This lever turns a cam's small stroke into a 15 mm lift. Its pivot is the origin, x runs to the tip, and depth counts from its back. It swings 8° on a 10 mm pin with a drawn needle bearing, 14 mm outside and 12 mm long. Two rollers with plain 7 × 9 mm studs stand forward: one at x 44, y 2.5 mm, seating at depth 9.5 mm, the other at x 107 mm, seating at 24 mm. The cam disc lies in front from depth 10.5 mm; its rim passes 11.5 mm from the pivot's axis, and in the raised position reaches x 87 mm. A cover lies 1 mm behind the back, and a lug of the housing faces the pivot at depth 16.2 mm, with a 1 mm thrust washer in each gap. The cam's 32 mm nut stands behind the disc, from depth 4.5 to 10.5 mm; in the raised position its rim comes within 12.3 mm above the lever's centre line, at x 47 mm. At the tip, a rotor comes within 13 mm above the roller's axis. The tip carries 70 N, in oil. Build 50 a year.

The two rollers stand at different depths with a cam disc between them, so the lever has to be cranked. Up to about x 82 mm it is 9.5 mm thick, 1 mm clear of the disc. Beyond that its front steps out to 24 mm, and the tip is 12 mm thick.

It is 20 mm high with round ends. That leaves 3 mm under the rotor and 2.3 mm under the cam's nut when raised, and 1.5 mm between the pivot boss and the disc's rim. Bending beside the inner roller is 70 N × 63 mm = 4.4 N m. With the 7 mm hole taken out, the bending stress stays below 10 MPa, so C45 needs no hardening; the rollers and bearing bring their own hard surfaces.

The pivot boss is 15 mm long, which leaves 0.2 mm of end play between the washers, and holds the whole needle bearing in a 13.965 mm press seat. The stud holes are 6.98 mm, also pressed. All three are made in one set-up, because their spacing and squareness decide how the rollers run. At this volume it is milled from a block.

CAD program (build123d, mm):

```python
"""Lever. The pivot is the z axis, the tip lies along +x, the rollers stand toward +z."""

from build123d import *

EDGE = 0.3
PRESS = 0.02  # interference of pins and bushes
STUD_D = 7
STUD_SEAT = STUD_D - PRESS  # reamed, for the plain ground stud
PIVOT_Y = -107
LEVER_L, LEVER_MID, LEVER_H, LEVER_T = -PIVOT_Y, (44, 2.5), 20, 9.5
LEVER_HUB_L, LEVER_TIP_FACE, LEVER_TIP_BACK = 15, 24, 12  # from the lever's back
LEVER_CRANK = (85, 97)  # the back leaves its plane between these distances from the pivot
LEVER_CRANK_R = 6
NEEDLE_OD = 14
NEEDLE_SEAT = NEEDLE_OD - 0.035
UP = (Align.CENTER, Align.CENTER, Align.MIN)
CRANK_FRONT = LEVER_L - LEVER_H / 2 - 6  # the front slopes out from 2 before this to 6 past it, clear of the cam disc
LEVER_PLAN = [(-LEVER_H / 2, 0), (LEVER_CRANK[0], 0), (LEVER_CRANK[1], LEVER_TIP_BACK), (LEVER_L + LEVER_H / 2, LEVER_TIP_BACK),
              (LEVER_L + LEVER_H / 2, LEVER_TIP_FACE),
              (CRANK_FRONT + 6, LEVER_TIP_FACE), (CRANK_FRONT - 2, LEVER_T), (-LEVER_H / 2, LEVER_T)]
LEVER_STUDS = [(*LEVER_MID, LEVER_T), (LEVER_L, 0, LEVER_TIP_FACE)]


def lever_plan():
    with BuildSketch(Plane.XZ) as plan:
        Polygon(*LEVER_PLAN, align=None)
        fillet([v for v in plan.vertices() if LEVER_CRANK[0] - 1 < v.X < LEVER_L and v.Y < LEVER_TIP_FACE - 1], LEVER_CRANK_R)
    return plan.sketch


def lever_side():
    with BuildSketch() as side:
        with Locations((LEVER_L / 2, 0)):
            SlotCenterToCenter(LEVER_L, LEVER_H)
    return side.sketch


with BuildPart() as lever:
    extrude(lever_plan(), amount=LEVER_H / 2, both=True)
    extrude(lever_side(), amount=LEVER_TIP_FACE, mode=Mode.INTERSECT)
    Cylinder(LEVER_H / 2, LEVER_HUB_L, align=UP)
    with Locations((0, 0, LEVER_HUB_L)):
        CounterSinkHole(NEEDLE_SEAT / 2, NEEDLE_OD / 2 + 0.5, LEVER_HUB_L, 90)
    with Locations(*LEVER_STUDS):
        CounterSinkHole(STUD_SEAT / 2, STUD_SEAT / 2 + EDGE, LEVER_TIP_FACE, 90)

result = lever.part
```
